- Hinge pin for the swinging cover of a pocket wrench, fitted from the wrench's back. It is fast in the cover and turns in the body.
- Datum: the body's back face, depths inwards (mm).
- Body: titanium. Recess 7.3 diameter down to 2.1, then a 5.0 bore to 6.0.
- Cover: titanium. Its back is at 6.2, above a 0.2 washer, and is tapped M3.5 x 0.35 for 3.95.
- Wave washer in the recess, 5.1 x 7, must be squeezed to 0.4 high. That sets the cover's drag, with no adjusting.
- Nothing may stand out of the back face.
- Side load from the cover at its stop: 780 N.
- Sweat and lint. 1,500 pieces a year.

Drag without adjustment means a shoulder screw that tightens solid against the cover. Its shoulder spans from the cover's back to the head: 6.2 - 2.1 + 0.4 = 4.5 mm. That length sets the washer's squeeze, so both shoulder faces are turned in one chucking.

The journal is 4.95 mm, for 0.05 mm of play in the bore. The head is 7 mm across and 1.6 mm high, and ends 0.1 mm below the back face. It has a broached socket for a 2 mm key.

Beyond the shoulder come a relief, 3 mm across and 1 mm long, and 2.4 mm of thread. The fine pitch fits six full turns into that. In the relief the side load gives 780 / 7.07 = 110 MPa of shear. Stainless steel 303 turns easily and runs against the titanium bore without a like-on-like pair.

The part in FreeCAD (millimetres):

```python
"""Pivot screw, head up: z = 0 is the head's underside, 1.7 mm deep from the body's back face, and z runs outwards."""

import math

import FreeCAD as App
import Part
from FreeCAD import Vector

PIVOT_D = 5
PIVOT_PLAY = 0.05
SHOULDER_L = 4.5
PIVOT_THREAD = 3.5
PIVOT_L = 3.4
PIVOT_HEAD, PIVOT_RELIEF, PIVOT_CHAMFER = (7, 1.6), (3, 1), 0.25  # pairs are width and length
PIVOT_KEY, KEY_PILOT = (2.05, 1.8), (2.1, 2.5)  # socket for a 2 mm hexagon key (ISO 2936)


def key_socket(z, across_flats, depth):
    r = across_flats / 2 / math.cos(math.pi / 6)
    corners = [
        Vector(r * math.cos(i * math.pi / 3), r * math.sin(i * math.pi / 3), z)
        for i in range(6)
    ]
    hexagon = Part.Face(Part.makePolygon(corners + corners[:1]))
    return hexagon.extrude(Vector(0, 0, -depth))


(head_d, head_h), (relief_d, relief_l) = PIVOT_HEAD, PIVOT_RELIEF
head_r = head_d / 2
shoulder_r = (PIVOT_D - PIVOT_PLAY) / 2
relief_r = relief_d / 2
thread_r = PIVOT_THREAD / 2
thread_z = -SHOULDER_L - relief_l
tip_z = -SHOULDER_L - PIVOT_L

profile = [
    Vector(0, 0, head_h),
    Vector(head_r - PIVOT_CHAMFER, 0, head_h),
    Vector(head_r, 0, head_h - PIVOT_CHAMFER),
    Vector(head_r, 0, 0),
    Vector(shoulder_r, 0, 0),
    Vector(shoulder_r, 0, -SHOULDER_L),
    Vector(relief_r, 0, -SHOULDER_L),
    Vector(relief_r, 0, thread_z),
    Vector(thread_r, 0, thread_z),
    Vector(thread_r, 0, tip_z + PIVOT_CHAMFER),
    Vector(thread_r - PIVOT_CHAMFER, 0, tip_z),
    Vector(0, 0, tip_z),
]
screw = Part.Face(Part.makePolygon(profile + profile[:1])).revolve(
    Vector(0, 0, 0), Vector(0, 0, 1), 360
)

pilot_d, pilot_l = KEY_PILOT
screw = screw.cut(Part.makeCylinder(pilot_d / 2, pilot_l, Vector(0, 0, head_h - pilot_l)))

result = screw.cut(key_socket(head_h, *PIVOT_KEY))
Part.show(result)
```
